- Job: hub of the front wheel of a crawler's track. It turns freely on a fixed axle and sends the track back round.
- Datum: the hub's middle plane; all positions apply to both sides.
- Axle: 57.15 mm diameter in the middle, shoulders at 32 mm, then 50 mm journals.
- Bearings: one 6210-2RS (50 × 90 × 20) against each axle shoulder; the outer rings turn with the hub.
- Seals: one 70 × 90 × 10 outboard of each bearing, running on a 70 mm collar.
- Wheel discs: two, 6.35 mm thick, bore 114.3 mm, inner faces at 55.97 mm.
- Load: 7,900 N radial, twice the track's peak pull of 3,950 N.
- Room: 170.9 mm between the side plates.
- Wet, abrasive mud.
- Ten a year.

Two bearings share 7,900 N, so each sees 3,950 N, which is light for a 6210. The hub's real task is to keep both seats true after the wheel discs are welded on.

I turn it from S355 hollow bar, which welds readily, and bore the seats to size after welding. The body is 124 mm across and steps down to 114 mm at ±55.97 mm. The steps set the discs' spacing, and the hub ends at ±63 mm, just beyond their outer faces.

Bearing and seal share a 90 mm outside diameter, so one bore of 89.984 mm takes both and grips the turning rings. It is 31 mm deep: 20 for the bearing, 10 for the seal and 1 between them. The middle bore of 82.55 mm leaves a 3.7 mm shoulder behind each outer ring. The thinnest wall, under the discs, is 12 mm.

The part in FreeCAD (millimetres):

```python
"""Idler hub."""

import FreeCAD as App
import Part
from FreeCAD import Vector

DISC = 7.94
TIGHT = 0.016  # interference of a pressed bearing ring, on the diameter
LEAD_IN = 0.8  # of a pressed seat
LUG_REACH = 23
SLAT_L = 150
CHAIN_U = SLAT_L / 2 - LUG_REACH
HUB_D, HUB_SEAT, HUB_U = 124, 114, 63
DISC_U = CHAIN_U + DISC / 2
AXLE_BEARING = (50, 90, 20)  # 6210
IDLER_BORE = 82.55
IDLER_SHOULDER_U = 32


def half_section(*corners):
    """Half a turned piece, as (diameter, z); a third number chamfers that corner."""
    points = [Vector(c[0] / 2, 0, c[1]) for c in corners]
    outline = []
    for i, (d, z, *size) in enumerate(corners):
        point = points[i]
        if size:
            for neighbour in (points[i - 1], points[(i + 1) % len(points)]):
                outline.append(point + (neighbour - point).normalize() * size[0])
        else:
            outline.append(point)
    return Part.Face(Part.makePolygon(outline + [outline[0]]))


def both_ends(*corners):
    """The corners of one end of a turned piece, followed by their mirror image."""
    return [*corners, *[(d, -z, *size) for d, z, *size in reversed(corners)]]


def hub_outside(d, seat, shoulder, end):
    return both_ends((seat, end, 1), (seat, shoulder), (d, shoulder, 0.5))


WHEEL_HUB = hub_outside(HUB_D, HUB_SEAT, DISC_U, HUB_U)
outside = WHEEL_HUB
end = HUB_U
bearing_d = AXLE_BEARING[1]
shoulder_d = IDLER_BORE
shoulder_u = IDLER_SHOULDER_U

inside = both_ends((bearing_d - TIGHT, -end, LEAD_IN), (bearing_d - TIGHT, -shoulder_u), (shoulder_d, -shoulder_u))
hub = half_section(*outside, *inside).revolve(Vector(0, 0, 0), Vector(0, 0, 1), 360)

result = hub
Part.show(result)
```
